Two 4 mm side plates of a swinging cutter head have springs pulling on their outer faces, which tends to lean the plates over. An M6 bolt ties them together at their upper rear corner. We need the piece on that bolt that holds their inner faces 83 mm apart.

The bolt will be tightened to about 5 kN. At one end of the head's swing, the arm between the plates comes within 8.6 mm of the bolt's axis, and nothing may touch it. The spot is open to wet dust. One per machine, 300 a year.

A round stainless tube, 10 mm outside and 6.4 mm inside, slips over the M6 bolt and is sawn to 83 mm. That length sets the distance between the plates, so both ends are cut square.

The wall is 1.8 mm. Its 46 mm² carry the 5 kN bolt force at 108 MPa, about half of the yield strength of stainless 304. With an outside radius of 5 mm, it stays 3.6 mm clear of the arm at the end of the swing.

Tumbling takes off the saw burrs, which would otherwise hold the plates off square.

CAD program (CadQuery, mm):

```python
"""Cheek spacer."""

import cadquery as cq

PLATE_T = 3
PLATE_Y = 22
ARM_TUBE_H = 15  # box tube
ARM_IN = PLATE_Y + PLATE_T
ARM_OUT = ARM_IN + ARM_TUBE_H
HEAD_END_PLAY = 0.5
BUSH_FLANGE_LENGTH = 1
BUSH_Y = ARM_OUT + HEAD_END_PLAY
CHEEK_Y = BUSH_Y + BUSH_FLANGE_LENGTH
CHEEK_SPACER_BORE, CHEEK_SPACER_D, CHEEK_SPACER_LENGTH = 6.4, 10, 2 * CHEEK_Y

result = (
    cq.Workplane("XY")
    .circle(CHEEK_SPACER_D / 2)
    .circle(CHEEK_SPACER_BORE / 2)
    .extrude(CHEEK_SPACER_LENGTH)
)
```
